- Top loop of an 11 t swivel lifting hook. It hangs from a shackle, link or thimble, and the hook turns beneath it.
- Datum: centre of its underside, z up.
- A thrust bearing, 60 mm across and 18 high, stands on it at z = 36.5 and needs a flat, square seat.
- The hook's 29.8 mm shank passes up through it, is guided by it and ends at z = 78.1. The shank's collar, 51 mm across with a 2.5 mm root fillet, waits 0.6 mm below the underside.
- A nut 64.5 mm across and 40 high covers the bearing. Bearing and nut enter from the side.
- The fittings above take a bar of up to 30 mm, and need 75 mm of width and 55 of height above the shank's end.
- Load: 108 kN in work, 216 at proof, 540 at breaking.
- Outdoors, in rain. 6,000 a year.

The load comes down on a ring round the shank and leaves at the crown, so I draw an arch whose legs slant into a solid boss. It is drop forged in 42CrMo4, with draft and one parting in the loop's plane, then machined, hardened and powder coated.

The bar is 28.5 mm, inside the 30 allowed. As a ring of 56 mm mean radius, the crown sees 0.318 x 108 kN x 56 / 2,273 = 850 MPa, and about 1,040 on the inside, where curvature adds to it, against a yield near 1,170. At proof load it will probably yield locally; that is to be tested.

The opening is 83.5 mm wide and leaves 61.9 above the shank, enough to bring in the 40 mm nut. The bore of 30.2 mm gives the shank 0.4 of play, and its 2 mm chamfer clears the root fillet. The seat is milled through the window and ground after hardening. It stands about 7 mm above a sloping shoulder, so water drains away.

CAD program (FreeCAD, mm):

```python
"""Bail."""

import math
import FreeCAD as App
import Part
from FreeCAD import Vector

EDGE = 0.5
BAIL_H = 168.5
BAIL_SPAN = 112
BAR_D = 28.5
KNEE_Z, KNEE_R, FOOT_X, BLEND_R = 37, 20, 27, 5
BOSS_D, BOSS_H, BOSS_FOOT_D, SHOULDER_Z = 80, 36.5, 61, 27
BORE_D, BORE_CHAMFER, BOSS_STOCK = 30.2, 2, 4
SKIRT_D = 64.5
STEP_R = 2


def bail_body():
    """Arch and boss, with stock above and below the boss. The origin is the middle of the finished underside."""
    x, crown, top = BAIL_SPAN / 2, BAIL_H - BAR_D / 2, BOSS_H + BOSS_STOCK
    leg_end = Vector(FOOT_X - (x - FOOT_X) / 2.5, 0, -KNEE_Z / 2.5)
    cone_end = Vector(BOSS_FOOT_D / 2 - (BOSS_D - BOSS_FOOT_D) / 2 * BOSS_STOCK / SHOULDER_Z, 0, -BOSS_STOCK)

    lean = math.atan2(x - leg_end.x, KNEE_Z - leg_end.z)
    tangent = KNEE_R * math.tan(lean / 2)
    knee = Vector(x - tangent * math.sin(lean), 0, KNEE_Z - tangent * math.cos(lean))
    knee_mid = Vector(
        x - KNEE_R + KNEE_R * math.cos(lean / 2), 0, KNEE_Z + tangent - KNEE_R * math.sin(lean / 2)
    )
    knee_top = Vector(x, 0, KNEE_Z + tangent)
    spring = Vector(x, 0, crown - x)
    right = [leg_end, knee, knee_mid, knee_top, spring]
    left = [Vector(-p.x, 0, p.z) for p in right]
    arch = Part.Wire([
        Part.LineSegment(right[0], right[1]).toShape(),
        Part.Arc(right[1], right[2], right[3]).toShape(),
        Part.LineSegment(right[3], right[4]).toShape(),
        Part.Arc(right[4], Vector(0, 0, crown), left[4]).toShape(),
        Part.LineSegment(left[4], left[3]).toShape(),
        Part.Arc(left[3], left[2], left[1]).toShape(),
        Part.LineSegment(left[1], left[0]).toShape(),
    ])
    section = Part.Wire(Part.makeCircle(BAR_D / 2))
    section.Placement = App.Placement(leg_end, App.Rotation(180, -math.degrees(lean), 0))
    bail = arch.makePipeShell([section], True, False)
    bail = bail.cut(
        Part.makeBox(2 * BAIL_H, 2 * BAIL_H, BAIL_H, Vector(-BAIL_H, -BAIL_H, -BOSS_STOCK - BAIL_H))
    )

    foot, shoulder, tip = Vector(0, 0, -BOSS_STOCK), Vector(BOSS_D / 2, 0, SHOULDER_Z), Vector(0, 0, top - 1)
    down = (cone_end - shoulder).normalize()
    up = (tip - shoulder).normalize()
    inward = (down + up).normalize()
    half = down.getAngle(up) / 2
    blend_start = shoulder + down * (BLEND_R / math.tan(half))
    blend_mid = shoulder + inward * (BLEND_R / math.sin(half) - BLEND_R)
    blend_end = shoulder + up * (BLEND_R / math.tan(half))
    profile = Part.Wire([
        Part.LineSegment(foot, cone_end).toShape(),
        Part.LineSegment(cone_end, blend_start).toShape(),
        Part.Arc(blend_start, blend_mid, blend_end).toShape(),
        Part.LineSegment(blend_end, tip).toShape(),
        Part.LineSegment(tip, foot).toShape(),
    ])
    boss = Part.Face(profile).revolve(Vector(0, 0, 0), Vector(0, 0, 1), 360)

    def joins_leg(edge):
        """The curves where the legs run into the boss: neither level nor in the plane of the arch."""
        box = edge.BoundBox
        return box.ZLength > 0.1 and box.YLength > 0.1 and box.ZMax < BOSS_H

    bail = bail.fuse(boss).removeSplitter()
    bail = bail.makeFillet(BLEND_R, [e for e in bail.Edges if joins_leg(e)])

    skirt = Part.makeCylinder(SKIRT_D / 2, top - SHOULDER_Z, Vector(0, 0, SHOULDER_Z))
    skirt.rotate(Vector(0, 0, 0), Vector(0, 0, 1), 90)

    def rounds_skirt(edge):
        """The foot of the skirt, all round."""
        on_skirt = all(abs(math.hypot(p.x, p.y) - SKIRT_D / 2) < 0.01 for p in edge.discretize(3))
        return on_skirt and edge.BoundBox.ZMax < top - 1

    bail = bail.fuse(skirt).removeSplitter()
    return bail.makeFillet(STEP_R, [e for e in bail.Edges if rounds_skirt(e)])


body, top = bail_body(), BOSS_H + BOSS_STOCK + 1

# the bore and the bearing's flat seat
bore = Part.Face(Part.makePolygon([
    Vector(0, 0, 0),
    Vector(BORE_D / 2 + BORE_CHAMFER, 0, 0),
    Vector(BORE_D / 2, 0, BORE_CHAMFER),
    Vector(BORE_D / 2, 0, BOSS_H),
    Vector(SKIRT_D / 2 + EDGE, 0, BOSS_H),
    Vector(SKIRT_D / 2 + EDGE, 0, top),
    Vector(0, 0, top),
    Vector(0, 0, 0),
])).revolve(Vector(0, 0, 0), Vector(0, 0, 1), 360)

result = (
    body
    .cut(Part.makeBox(2 * BAIL_H, 2 * BAIL_H, BAIL_H, Vector(-BAIL_H, -BAIL_H, -BAIL_H)))
    .cut(bore)
)
Part.show(result)
```
